At the corner of a right-angle cable plug, current turns from the cable into a screwed contact pin, and this terminal makes that turn. Datum is where the two axes cross. The pin's shoulder, 12.7 mm across, seats 5 mm in front of the cable's axis. Its 3/8-16 UNC stud has full thread from 2.5 to 14 mm beyond the seat and is tightened to 13.6 N m. Below, an aluminium crimp barrel 15.9 mm across is welded on, 21 mm under the pin's axis. On site the terminal is pushed up a rubber bore of 21 mm into a rubber pocket, 17 mm across, which stretches over it and ends 11 mm above the pin's axis. The pocket's front is flat, 5 mm from the cable's axis, and turns the terminal's seat towards the pin. It carries 200 A all day and 10 kA for ten cycles. Annual quantity: 30,000.

The seat decides the material. At 13.6 N m the stud pulls with about 7,100 N on a ring of 55 mm², or 129 MPa. Soft copper would bed in and lose the clamp, so this is hard-drawn ETP bar, tinned.

Stock 19.05 mm bar passes the 21 mm bore and fills the pocket. The flat is milled 5 mm off the axis, which leaves 14.5 mm of metal for the thread and about 11 mm engaged. Seat and thread are cut in one set-up so that they stand square. Beside the thread about 100 mm² of copper remains, 2 A/mm².

The tip is rounded to 2.5 mm to open the rubber pocket without cutting it, but the flat runs out through that rounding and by itself would leave a square edge about 10 mm long across the tip. At its foot the flat ends in a step 4.5 mm deep, whose outer edge, about 19 mm long, would be square too and also leads into the tight rubber. Either edge could cut the rubber on the way in, so the flat's edges across the tip and down both sides and the step's outer edge are rounded to 1 mm. The inner corner at the flat's foot has the same radius, so that the rounding runs from the sides into the step without a break. The flat is still 15 mm wide, which leaves the pin's whole 12.7 mm seat flat. Below the head a short taper brings the bar down to 15.9 mm, and the weld joins equal diameters.

CAD program (CadQuery, mm):

```python
"""Lug top. Hard-drawn copper, so that the pin's shoulder doesn't bed in; a milled contact face, tapped 3/8-16 UNC"""

import cadquery as cq

LUG_D, LUG_HEAD_D, LUG_TIP, LUG_TIP_R, LUG_NECK, LUG_TAPER, WELD_Z = 15.875, 19.05, 9.5, 2.5, -14, 2.5, -21
LUG_FACE, FLAT_END = -5, -9.5
EDGE_R = 1  # round the flat and its step, so that they don't cut the rubber pocket
THREAD_D = 9.525

top = (
    cq.Workplane("XZ")
    .moveTo(0, LUG_TIP)
    .lineTo(LUG_HEAD_D / 2 - LUG_TIP_R, LUG_TIP)
    .tangentArcPoint((LUG_TIP_R, -LUG_TIP_R), relative=True)
    .lineTo(LUG_HEAD_D / 2, LUG_NECK)
    .lineTo(LUG_D / 2, LUG_NECK - LUG_TAPER)
    .lineTo(LUG_D / 2, WELD_Z)
    .lineTo(0, WELD_Z)
    .close()
    .revolve(360, (0, 0, 0), (0, 1, 0))
)

flat = cq.Workplane("XY", origin=(LUG_FACE - LUG_D, 0, FLAT_END)).box(
    LUG_D, 2 * LUG_D, 2 * LUG_D, centered=(False, True, False)
).faces(">X").edges("<Z").fillet(EDGE_R)
thread = cq.Workplane("YZ").circle(THREAD_D / 2).extrude(LUG_D, both=True)

# From the tip's edge the fillet runs on down both sides and round the step
rounded = top.cut(flat).faces(">Z").edges("<X").fillet(EDGE_R)

result = rounded.cut(thread)
```
